This is the large ornament on the ridge of a prosthetic forearm's cosmetic armour: it should look like machinery, weigh little and survive knocks. The datum is a 4 mm locating peg on the ridge, whose top is 47 mm above the forearm's axis. At 7, 42 and 77 mm toward the hand, the armour's ridge is 41.8, 34.8 and 29.8 mm above that axis, and its half width 31.8, 27.8 and 24.8 mm. Side rails cover the flanks up to 34° above the horizontal near the hand, and 46° beside the peg. A separate trim piece begins 8.5 mm behind the peg, and the wrist collar's edge is 90 mm ahead. A small sight, 12 x 8 mm, stands 48 mm ahead with its foot 49 mm above the axis. Thirty a year.

With no working load, mass and looks decide. I print it in PLA, upright on its front end and on supports, and paint it.

The body is a faceted block that widens and rises away from the hand. Its underside is cut to the armour's curve with a small gap for glue, and its feet stop just above the rails. It runs from 83.4 mm ahead of the peg to 8 mm behind it, short of the trim.

Inside it is hollow. The sloping flanks are about 2.8 mm thick, which lets me sink three bevelled recesses 1.8 mm deep into each and still keep 1 mm behind them. A 22 mm wide deck runs along the top, with two windows 16 mm wide that open into the hollow.

The sight sits between the windows in a 12.4 x 8.4 mm pocket. A 4.4 mm hole takes the peg, so the glued piece cannot drift.

The model, in build123d:

```python
"""Housing.

X runs along the forearm's axis, away from the hand, and Y up to the ridge. The brief's peg stands at x = -168.
"""

import functools
import math
from build123d import *

GLUE = 0.2  # bond line, and the play of pieces that are pushed together
DOWEL_D = 4  # printed pegs that locate glued pieces
FAR = 120  # reach of cutting tools
FOREARM = [(-280, -28, 0, 27, 21.5), (-262, -28, 0, 27, 21.5), (-245, -28, 0, 28, 23), (-210, -29, 2, 33, 26), (-175, -31, 5, 40, 30),
           (-140, -34, 7, 48, 35), (-105, -38, 8, 54, 38), (-70, -40, 8, 56, 38.5), (-35, -40, 8, 55, 38), (0, -40, 8, 54, 37.5),
           (35, -40, 8, 54, 37)]
FOREARM_FULL = 2.2  # 2 is an ellipse
SADDLE = [*((x, mid, top, w, FOREARM_FULL) for x, _, mid, top, w in FOREARM[:6]),
          (-105, 8, 55, 38, FOREARM_FULL), (-70, 10, 62, 41.5, 2.5), (-35, 15, 70.5, 46.5, 3), (0, 18, 76, 47.5, 3.2), (35, 20, 79, 48, 3.2)]
SKIRT_Y = -45
PLATE_T = 1.6
GREY_IN = 0.2
GREY_OUT = GREY_IN + PLATE_T
TEAL_IN = GREY_OUT + 0.2
RIDGE_PEGS = [(-168, 47), (-151, 50.5)]  # x, top: the first locates this piece, the second the trim behind it
HOUSING = [(-254, 17.5, 23.3, 39.5, 12.4), (-162, 32, 29.2, 55.5, 17.6)]
HOUSING_SIDE = [(-252.5, 10), (-248.5, 40), (-249.5, 44), (-212, 53.5), (-190, 56), (-179, 55.5), (-177, 53), (-165, 32), (-165, 10)]
HOUSING_WALL, DECK_W = 3.2, 22
FLANK_RECESSES = [[(9, -4), (43, -4), (47.5, -18.5), (6.5, -18.5)], [(49, -4), (57, -4), (61.5, -18.5), (53.5, -18.5)],
                  [(62, -4), (75.5, -4), (81, -16), (78, -19.5), (67, -19.5)]]
RECESS_DEPTH, RECESS_BEVEL = 1.8, 30
FRONT_RECESS, NOSE_RECESS = [(-247.5, -6), (-247.5, 6), (-243.5, 4), (-243.5, -4)], [(-174, -5.5), (-174, 5.5), (-165, 3), (-165, -3)]
FRONT_ARCH, ARCH_DEPTH = [(20, 15), (35, 8.5), (35, -8.5), (20, -15)], 1
DECK_WINDOWS, WINDOW_W = [(-241, -224), (-207, -187)], 16
NOSE_BLOCK = [(-179, 38, 20, 54.5, 10), (-160, 42, 18, 57, 8)]
SIGHT_X, SIGHT_L, SIGHT_W, SIGHT_Y = -216, 12, 8, 49


def half_oval(x, mid, high, z0, z1, full):
    """Half a section across X, from z1 over mid + high to z0."""
    steps, points = 12, []
    for k in range(steps + 1):
        c, s = math.cos(k * math.pi / steps), math.sin(k * math.pi / steps)
        r = (abs(c) ** full + abs(s) ** full) ** (-1 / full)
        points.append(Vector(x, mid + high * r * s, (z0 + z1) / 2 + (z1 - z0) / 2 * r * c))
    ways = [Vector(0, way * high * math.pi / steps, 0) for way in (1, -1)]
    return Edge.make_spline(points, ways, parameters=list(range(steps + 1)), scale=False)


@functools.cache
def saddle(grow):
    """The form that the armour lies on: an arch above its widest line, and straight skirts below."""
    sections = []
    for x, mid, ridge, w, full in SADDLE:
        w += grow
        skirt = Wire.make_polygon([(x, mid, -w), (x, SKIRT_Y, -w), (x, SKIRT_Y, w), (x, mid, w)], close=False)
        sections.append(Wire([half_oval(x, mid, ridge + grow - mid, -w, w, full), *skirt.edges()]))
    return Solid.make_loft(sections)


def outline(points, plane=Plane.XY, corner=0, grow=0):
    """A sketch of straight edges."""
    with BuildSketch(plane) as sketch:
        Polygon(*points, align=None)
        if grow:
            offset(amount=grow, kind=Kind.INTERSECTION)
        if corner:
            fillet(sketch.vertices(), corner)
    return sketch.sketch


def both_sides(solid):
    return [solid, solid.mirror(Plane.XY)]


def between(x0, x1):
    """All that lies between two cuts across the arm."""
    return Solid.make_box(x1 - x0, 2 * FAR, 2 * FAR, Plane((x0, -FAR, -FAR)))


def rod(a, b, d, past=0):
    """A round bar from a to b, and past both."""
    way = Vector(b) - Vector(a)
    return Solid.make_cylinder(d / 2, way.length + 2 * past, Plane(Vector(a) - way.normalized() * past, z_dir=way))


def trapezoids(rows, wall=0):
    """Sections of a faceted block on the ridge; with a wall, of the room inside it."""
    return [Face(Wire.make_polygon([(x, foot - wall, -wide + wall / 2), (x, top - wall, -narrow + wall / 2),
                                    (x, top - wall, narrow - wall / 2), (x, foot - wall, wide - wall / 2)]))
            for x, foot, wide, top, narrow in rows]


def ridge_pegs(pegs, play=0):
    return [rod((x, 20, 0), (x, top + 2 * play, 0), DOWEL_D + 2 * play) for x, top in pegs]


def across(x):
    """The plane across the arm at x; its own x and y are the arm's Y and Z."""
    return Plane.YZ.offset(x)


top_view = Plane.XZ.offset(-FAR)
front, rear = HOUSING_SIDE[1][0], HOUSING_SIDE[-3][0]
(x0, foot, wide, top0, narrow0), (x1, _, _, top1, narrow1) = HOUSING
eaves, fall = Vector(x1 - x0, top1 - top0, narrow1 - narrow0), Vector(0, foot - top0, wide - narrow0)
flank = Plane((x0, top0, narrow0), x_dir=eaves, z_dir=fall.cross(eaves))
with BuildPart() as housing:
    loft(trapezoids(HOUSING), ruled=True)
    extrude(outline([(x0, 30), (x0, 60), (x1, 60), (x1, 45)]), amount=DECK_W / 2, both=True)  # raised deck
    extrude(outline(HOUSING_SIDE), amount=FAR, both=True, mode=Mode.INTERSECT)
    loft(trapezoids(NOSE_BLOCK), ruled=True)
    room = loft(trapezoids(HOUSING, HOUSING_WALL), ruled=True, mode=Mode.PRIVATE)
    add(room & between(front + 4, rear - 4), mode=Mode.SUBTRACT)
    with BuildSketch(top_view):
        for start, end in DECK_WINDOWS:
            with Locations(((start + end) / 2, 0)):
                RectangleRounded(end - start, WINDOW_W, 1.5)
    extrude(amount=FAR - 30, mode=Mode.SUBTRACT)
    for recess in FLANK_RECESSES:
        floor = outline(recess, flank.offset(-RECESS_DEPTH), corner=0.8, grow=-RECESS_DEPTH * math.tan(math.radians(RECESS_BEVEL)))
        add(both_sides(extrude(floor, amount=2 * RECESS_DEPTH, dir=flank.z_dir, taper=-RECESS_BEVEL, mode=Mode.PRIVATE)), mode=Mode.SUBTRACT)
    with BuildSketch(top_view):  # seat of the sight
        with Locations((SIGHT_X, 0)):
            Rectangle(SIGHT_L + 2 * GLUE, SIGHT_W + 2 * GLUE)
    extrude(amount=FAR - SIGHT_Y + GLUE, mode=Mode.SUBTRACT)
    extrude(outline(FRONT_ARCH, across(x0)), amount=front + ARCH_DEPTH - x0, dir=(1, 0, 0), mode=Mode.SUBTRACT)
    extrude(outline(FRONT_RECESS, top_view), amount=FAR - 42.5, dir=(0, -1, 0), mode=Mode.SUBTRACT)
    extrude(outline(NOSE_RECESS, top_view), amount=FAR - 54, mode=Mode.SUBTRACT)
    add([saddle(TEAL_IN), *ridge_pegs(RIDGE_PEGS[:1], GLUE)], mode=Mode.SUBTRACT)

result = housing.part
```
